A moving cylinder with a 16 mm bore is lifted by air pressing on the cover at its top, which this part is. An O-ring lies under it in the body's seat, 18.6 mm across, so at 6 bar it carries 163 N and at the 9 bar proof test 245 N. From the bore's axis, the body offers M3 threads at 10 mm to each side, 11.5 mm in front, and at 12.5 mm to each side, 9 mm behind; its front face is at 14 mm and 25 mm wide, its back at 12 mm and 54 mm wide, and bevels run from the front face to the sides, which start 4.5 mm in front of the axis. At 19 mm to each side, an 8 mm guide rod slides in a chamber that the cover also closes, at 200 mm/s, and no air may be trapped there. The fixed piston's top comes to 6 mm below the cover's seat. The lifting air enters through a 2 mm hole in the bore's wall, centred 4.2 mm below that seat. 1,500 pieces a year.

At proof each of the four screws carries 245 / 4 = 61 N, so M3 is ample and a 4 mm plate of 6061-T6 will do.

The front screws are 2.5 mm from the edge, but a cap head has a radius of 2.75 mm. A round counterbore would break out, so the seats are notches 5.8 mm wide and 1.5 mm deep, open to the edge. The rear ones are made the same way.

A spigot of 15.94 mm locates the cover in the bore. It is 3 mm long, because the mouth of the bore is taken up by the seal's seat and a lead-in, and it still stays 3 mm clear of the piston. It must not be longer: the air hole's edge is at 4.2 - 1 = 3.2 mm, only 0.2 mm beyond its end.

Over each guide rod a 1 mm hole vents the chamber. The rod displaces 50 x 200 = 10,000 mm³/s, which leaves through 0.785 mm² at about 13 m/s, too slow to build up pressure. The part is milled in two set-ups and anodised.

The model, in CadQuery:

```python
"""Top cover."""

import cadquery as cq

CLEAR = {3: 3.4, 4: 4.5}  # clearance holes
SCREW = 3  # M3, the cover's screws
EDGE = 0.3
GUIDE_PITCH = 38
BODY_W = 54
FRONT = -14
BACK = 12
FRONT_W = 25
SIDE_START = -4.5
COVER_T, VENT_D = 4, 1
NOTCH_W, NOTCH_DEPTH = 5.8, 1.5
TOP_SCREWS = [(s * x, y) for x, y in ((10, -11.5), (12.5, 9)) for s in (-1, 1)]
SPIGOT_L, SPIGOT_PLAY = 3, 0.06
LIFT_BORE = 16
GUIDES = [(s * GUIDE_PITCH / 2, 0) for s in (-1, 1)]


def both_sides(right):
    """One outline from its right half."""
    return right + [(-x, y) for x, y in reversed(right)]


COVER_OUTLINE = both_sides([(FRONT_W / 2, FRONT), (BODY_W / 2, SIDE_START), (BODY_W / 2, BACK)])


def above(z):
    return cq.Workplane("XY", origin=(0, 0, z))


def screw_notches(z, depth, screws, way):
    """Seats for screw heads, each open toward way(y): -1 the front, 1 the back."""
    return (
        above(z)
        .pushPoints([(x, y + way(y) * NOTCH_W / 2) for x, y in screws])
        .slot2D(2 * NOTCH_W, NOTCH_W, 90)
        .extrude(-depth)
    )


spigot = (
    cq.Workplane("XY")
    .circle((LIFT_BORE - SPIGOT_PLAY) / 2)
    .extrude(-SPIGOT_L)
    .faces("<Z")
    .edges()
    .chamfer(EDGE)
)

cover = (
    cq.Workplane("XY")
    .polyline(COVER_OUTLINE)
    .close()
    .extrude(COVER_T)
    .faces(">Z")
    .edges()
    .chamfer(EDGE)
    .union(spigot)
    .cut(screw_notches(COVER_T, NOTCH_DEPTH, TOP_SCREWS, lambda y: 1 if y > 0 else -1))
    .copyWorkplane(above(COVER_T))
    .pushPoints(TOP_SCREWS)
    .hole(CLEAR[SCREW])
    .copyWorkplane(above(COVER_T))
    .pushPoints(GUIDES)
    .hole(VENT_D)
)

result = cover
```
